Closes a 5 kg robot vacuum's front underside, and rides over 15 mm sills. 300,000 a year.

Datum: floor below the axle's middle; x right, y forward, z up, mm.
- Chassis: deck z 24; bosses end at z 21 at (±61, 127.5), (±157, −11), (−106, 91), (87.5, 76.5); 2.9 screws, heads 5.5.
- Bumper strip: above z 21.1 from radius 166. Shell skirt behind y −8: inside radius 173.
- Caster recess: Ø51 at (0, 133).
- Side brush: hub Ø22 at (110, 110); arm's top z 8.4.
- Brush module: needs x ±97, y −8.5 to 64 open. Its Ø4 pivots, x ±78.7, y 86, z 19.8, need holding from below; its arms, x ±74.75, rest at y 69, z 16.8.
- Wheels: need x ±102 to 143, y −22 to 43 open; inside x ±130 back to −40.5.
- Drop sensors 29 × 9, from z 20 up: (±45, 150.5), (±155, 34), turned ∓17°, ∓83°.
- Shell screws: (±141, −30).
- Battery, 420 g: x ±67, y 67.5 to 104.5, underside z 17; needs carrying from below.
- Rear cover: behind y −38, inside x ±111 behind y 10.

A sill must meet a slope, not an edge. The cover is a dish 2.2 mm thick, flat at z 11 out to radius 142 and rising at 16.3° from there. A 15 mm sill first touches it at radius 142 + 4 / tan 16.3° = 156 mm, on the ramp.

PC-ABS takes the knocks, and injection moulding forms dish, pads and wells in one shot. The six screw heads sit in wells up to 8 mm deep, clear of the floor. Pads rise to z 17.7, just under the brush module's pivots, so the cover holds them from below; two more at z 16.8 carry its arms. Four ribs up to z 17 carry the battery. A collar round the caster's recess reaches the deck and keeps hair out of the body.

Round the side brush lies a basin 4 mm deep with a shallow dome, whose lowest point, z 9.6, clears the arm by 1.2 mm. The other openings follow the wheels, brush, sensors and shell screws. A recess 0.4 mm deep takes the label.

Two narrow places set sizes of their own:
- The drop sensors' openings are 29 × 9 with corners of 2 mm. The sensors end just above the dish, and need no gap round them. With a gap of 0.8 mm the side openings' corners would reach radius 165.6, and leave 0.9 mm of the rim at 166.5; without it the rim is 1.7 mm wide.
- Between brush and wheel, at x ±97 to 102, a tongue 5 mm wide runs back 33 mm to a free end at y 10. At 2300 MPa, 5 N on its tip would bend it, if it were flat, by 5 × 33³ / (3 × 2300 × 4.4) = 6 mm. So each has a rib 1.5 mm thick at x ±99.5, up to z 21, which raises the 4.4 mm⁴ to 190: the tongue itself then bends by 0.14 mm, to which the dish at its root adds. The rib runs from y 11 to 68, past the brush's opening, as the flat dish would bend more ahead of a shorter one. A push from below ends at the wheel's housing, 0.5 mm above the rib.

The part in build123d (millimetres):

```python
"""Front bottom cover."""

from collections import namedtuple
from math import acos, atan2, copysign, cos, degrees, hypot, radians, sin, tan
from build123d import *

def polar(radius, angle, centre=(0, 0)):
    return (centre[0] + radius * cos(radians(angle)), centre[1] + radius * sin(radians(angle)))


def both(*points):
    """The points and their mirror images about x = 0."""
    return [(side * x, y) for x, y in points for side in (1, -1)]


WALL = 2.5
DRAFT = 0.6
Screw = namedtuple("Screw", "d length pilot clear boss head high")
SCREW = Screw(2.9, 9.5, 2.3, 3.3, 6.2, 5.5, 2.4)  # thread-forming
BELLY, BELLY_R, BELLY_SLOPE, COVER_WALL = 11, 142, 16.3, 2.2
COVER_FRONT_R, COVER_REAR_R, COVER_SEAM = 166.5, 172.5, -38
DECK = 24
SKIRT_END = -5
TOWERS = [*both((141, -30), (78.5, -142)), (50, 124), (-86, 98)]
TOWER_BORE = 7.6
FRONT_SCREWS = [*both((61, 127.5), (157, -11)), (-106, 91), (87.5, 76.5)]
COVER_SEAT = 19
LABEL = (-55, 55, 70, 104)
CLIFFS = [(45, 150.5, -17), (-45, 150.5, 17), (155, 34, -83), (-155, 34, 83), (-137, -83, -59)]
CLIFF_L = 29
CLIFF_W = 9
WELL_X = (101, 143.6)
WELL_Y = (-41, 80)
WELL_STEP = (130, -22)
CASTER = (0, 133)
CASTER_RECESS = 51
SIDE_BRUSH, SIDE_HUB_D, BASIN, BASIN_D, BASIN_Z, DOME_Z = (110, 110), 22, (100, 100), 63, 15, 9.6
BRUSH = (38, 19.8)
BRUSH_OPENING = (-97, 97, -8.5, 64)
BRUSH_PIVOT = (86, BRUSH[1])
BRUSH_ARM_X = (73, 76.5)


def rect(x0, x1, y0, y1, r=0):
    with BuildSketch() as s, Locations(((x0 + x1) / 2, (y0 + y1) / 2)):
        RectangleRounded(abs(x1 - x0), abs(y1 - y0), r) if r else Rectangle(abs(x1 - x0), abs(y1 - y0))
    return s.sketch


def rects(w, h, *centres, r=0):
    return Sketch([rect(x - w / 2, x + w / 2, y - h / 2, y + h / 2, r).face() for x, y in centres])


def discs(d, *centres):
    with BuildSketch() as s, Locations(*(centres or [(0, 0)])):
        Circle(d / 2)
    return s.sketch


def poly(*corners):
    """A closed outline; a corner (x, y, r) is rounded."""
    face = Face(Wire.make_polygon([c[:2] for c in corners]))
    for corner in (c for c in corners if len(c) > 2):
        face = face.fillet_2d(corner[2], [face.vertices().sort_by_distance(corner[:2])[0]])
    return Sketch([face if face.normal_at().Z > 0 else -face])


def hull(*circles):
    """The band round circles (x, y, r), listed anticlockwise."""
    lines = []
    for (x0, y0, r0), (x1, y1, r1) in zip(circles, circles[1:] + circles[:1]):
        out = degrees(atan2(y1 - y0, x1 - x0) - acos((r0 - r1) / hypot(x1 - x0, y1 - y0)))
        lines.append(Edge.make_line(polar(r0, out, (x0, y0)), polar(r1, out, (x1, y1))))
    arcs = [Edge.make_tangent_arc(a @ 1, a % 1, b @ 0) for a, b in zip(lines, lines[1:] + lines[:1])]
    return Sketch([Face(Wire(lines + arcs))])


def drafted(outline, start, end, draft=DRAFT, on=Plane.XY):
    """The sketch extruded from start, where it has its size, to end, narrowing by the draft."""
    base, way = on.offset(start), on.z_dir * copysign(1, end - start)
    solids = [Solid.extrude(base * face, way * abs(end - start)) for face in outline.faces()]
    walls = lambda solid: [f for f in solid.faces() if abs(f.normal_at().dot(way)) < 0.5]
    return [s.draft(walls(s), Plane(base.origin, z_dir=way), draft) if draft else s for s in solids]


def revolved(profile, centre=(0, 0), on=Plane.XY):
    """A sketch in (radius, height) turned about the plane's normal."""
    return on * Pos(*centre) * Solid.revolve(Plane.XZ * profile.face(), 360, Axis.Z)


def pad(outline, start, end, draft=DRAFT, on=Plane.XY):
    add(drafted(outline, start, end, draft, on))


def pocket(outline, start, end, draft=DRAFT, on=Plane.XY):
    add(drafted(outline, start, end, draft, on), mode=Mode.SUBTRACT)


def trim_to(outline, start, end, draft=0, on=Plane.XY):
    add(drafted(outline, start, end, draft, on), mode=Mode.INTERSECT)


def holes(d, centres, start, end, on=Plane.XY):
    pocket(discs(d, *centres), start, end, 0, on)


def belly_at(radius):
    return BELLY + (radius - BELLY_R) * tan(radians(BELLY_SLOPE))


def split_disc(front, rear, y=SKIRT_END - WALL - 0.5):
    """A disc with a smaller radius before y, where the bumper needs room."""
    return discs(2 * front) + (discs(2 * rear) & rect(-200, 200, -200, y))


def cliff_outlines(more=0):
    return Sketch([Pos(x, y) * Rot(0, 0, a) * rects(CLIFF_L + 2 * more, CLIFF_W + 2 * more, (0, 0), r=2 + more).face() for x, y, a in CLIFFS])


def belly_solid(lift=0, top=40):
    return revolved(poly((0, BELLY + lift), (BELLY_R - 0.14 * lift, BELLY + lift), (180, belly_at(180) + 1.04 * lift), (180, top), (0, top)))


def wheel_openings(more=0):
    (x0, x1), (xs, ys), y0, y1 = (102, 143.2), WELL_STEP, WELL_Y[0] + 0.5, 43
    corners = [(x0 - more, y0 - more), (xs + more, y0 - more), (xs + more, ys - more), (x1 + more, ys - more), (x1 + more, y1 + more), (x0 - more, y1 + more)]
    return poly(*corners) + poly(*[(-x, y) for x, y in corners])


def front_cover_area(more=0):
    return poly((-200, 200), (-200, COVER_SEAM - more), (-WELL_X[0] - 10, COVER_SEAM - more), (-WELL_X[0] - 10, 10 - more),
                (WELL_X[0] + 10, 10 - more), (WELL_X[0] + 10, COVER_SEAM - more), (200, COVER_SEAM - more), (200, 200))


def belly_cover(raised, screws):
    """The dished belly, with what stands on its inside, and wells for its screws."""
    add(belly_solid())
    add(belly_solid(COVER_WALL, 50), mode=Mode.SUBTRACT)
    raised = [*raised, *drafted(discs(10.4, *screws), BELLY, COVER_SEAT + 2)]
    add([s for body in raised for s in (body & belly_solid(1)).solids()])
    pocket(discs(7, *screws), BELLY, COVER_SEAT)
    holes(SCREW.clear, screws, COVER_SEAT, DECK)


def dome_section():
    edge, apex, foot = BASIN_D / 2 - 4.5, DOME_Z, BASIN_Z
    with BuildSketch() as s:
        with BuildLine():
            TangentArc((0, apex), (edge, foot), tangent=(1, 0))
            TangentArc((0, apex + COVER_WALL), (edge - 1, foot + COVER_WALL), tangent=(1, 0))
            Polyline((edge, foot), (edge + 0.6, foot + 1), (edge + 0.6, foot + COVER_WALL), (edge - 1, foot + COVER_WALL))
            Line((0, apex), (0, apex + COVER_WALL))
        make_face()
    return s.sketch


arm_x, pivot = sum(BRUSH_ARM_X) / 2, (BRUSH_ARM_X[1] + 2.2, BRUSH_PIVOT[0])
with BuildPart() as p:
    raised = [*drafted(discs(CASTER_RECESS + 3.6, CASTER), BELLY, DECK),
              *drafted(discs(BASIN_D + 6, BASIN), BELLY, BASIN_Z + COVER_WALL, 35),
              *drafted(rects(3, 6, *both((arm_x, 69))), BELLY, BRUSH[1] - 3),
              *drafted(rects(3, 8, both(pivot)[1]), BELLY, BRUSH_PIVOT[1] - 2.1),
              *drafted(rects(1.6, 30, *both((20, 86), (55, 86))), BELLY, 17),
              *drafted(rects(1.5, 57, *both((99.5, 39.5))), BELLY, 21)]  # these stiffen the tongues between brush and wheels
    belly_cover(raised, [])
    # basin and dome round the side brush
    pocket(discs(BASIN_D, BASIN), BELLY, BASIN_Z, 35)
    holes(BASIN_D - 10, [BASIN], BELLY, 30)
    add(revolved(dome_section(), BASIN))
    add(drafted(discs(BASIN_D - 7.8, BASIN) - discs(BASIN_D - 10, BASIN), BASIN_Z + 2, DECK, 0)[0] - belly_solid(1))  # its edge meets the rising belly
    pad(discs(10.4, *FRONT_SCREWS[-1:]), BASIN_Z, COVER_SEAT + 2)
    pad(rects(3, 8, pivot), BASIN_Z + 0.2, BRUSH_PIVOT[1] - 2.1)
    pocket(rects(4.2, 18, (arm_x, 83)), BASIN_Z + COVER_WALL, BRUSH[1] - 3.3, 0)  # room for the brush's arm
    add([s for body in drafted(discs(10.4, *FRONT_SCREWS[:-1]), BELLY, COVER_SEAT + 2) for s in (body & belly_solid(1)).solids()])
    pocket(discs(7, *FRONT_SCREWS), 8, COVER_SEAT)
    holes(SCREW.clear, FRONT_SCREWS, COVER_SEAT, DECK)
    trim_to(split_disc(COVER_FRONT_R, COVER_REAR_R) & front_cover_area(), 0, 40)
    pocket(hull((*SIDE_BRUSH, SIDE_HUB_D / 2 + 1.2), (*polar(20, 45, SIDE_BRUSH), SIDE_HUB_D / 2 + 1.2)), 0, 30, 0)
    pocket(discs(CASTER_RECESS, CASTER), BELLY, DECK)
    # the drop sensors end above the dish: without a gap round them, more of the rim is left
    pocket(wheel_openings() + rect(*BRUSH_OPENING) + cliff_outlines() + discs(TOWER_BORE + 1.4, *TOWERS[:2]), 0, 30, 0)
    pocket(rect(*LABEL, 3), BELLY, BELLY + 0.4, 0)

result = p.part
```
